Design the link that joins two parallel upright pivots, 68 mm apart, at the shoulder of a body-worn mechanical arm; the whole arm hangs from it. At each pivot a bronze bush, 14.04 mm outside and 24.8 mm long under an 18 mm flange, is pressed in from below, and the link's upper and lower faces must lie 25 mm apart to suit the journals. The wearer's full strength tilts the inner pivot with 47 N m, the press fits must stay tight, and four links a year are needed for dry, dusty use.

The tilt decides the wall. A hollow section holds the bush at its two walls, so 47 N m becomes a pair of forces. In 25 × 25 × 3 mm S235 tube the walls' middles are 22 mm apart: 47 / 0.022 = 2.1 kN on each. The bush's chamfer and its 0.2 mm set-back leave a land of 2.5 × 14 mm, which bears 61 MPa. A 1.2 mm wall would keep a 0.7 mm land and bear about 200 MPa, close to yield, and the fit would work loose. Solid bar would hold too, at over twice the weight.

The tube is sawn to 100 mm, so 16 mm lies beyond each axis and 9 mm of metal beyond each seat. Both seats are drilled and reamed to 14 mm right through, in line. A 0.3 mm lead-in on the lower face starts the bushes straight. Zinc plating covers the steel.

The model, in build123d:

```python
"""Shoulder link. Z runs along it from the inner pivot's axis to the outer one's, and its lower face is on -X."""

from build123d import *

SMALL, LARGE = 25, 30
WALL = {SMALL: 1.2, LARGE: 2}
CORNER = {SMALL: 2, LARGE: 3}
HEAVY_WALL, HEAVY_CORNER = 3, 3.5  # of this link's tube, from which the whole arm hangs
BUSH_SEAT = 14  # H7
LEAD_IN = 0.3
LINK_PITCH, LINK_END = 68, 16


def wall_and_corner(size, heavy):
    return (HEAVY_WALL, HEAVY_CORNER) if heavy else (WALL[size], CORNER[size])


def tube_section(size, z, heavy=False):
    """The section of a square tube that runs along Z."""
    wall, corner = wall_and_corner(size, heavy)
    with BuildSketch(Plane.XY.offset(z)) as section:
        RectangleRounded(size, size, corner)
        RectangleRounded(size - 2 * wall, size - 2 * wall, corner - wall, mode=Mode.SUBTRACT)
    return section.sketch


def on_side(size, *heights, side=1):
    """Places on a tube's +X face (side = -1: its -X face), looking out."""
    return [Plane((side * size / 2, 0, z), z_dir=(side, 0, 0)).location for z in heights]


with BuildPart() as tube:
    extrude(tube_section(SMALL, -LINK_END, heavy=True), amount=LINK_PITCH + 2 * LINK_END)
    with Locations(on_side(SMALL, 0, LINK_PITCH, side=-1)):
        CounterSinkHole(BUSH_SEAT / 2, BUSH_SEAT / 2 + LEAD_IN, counter_sink_angle=90)

result = tube.part
```
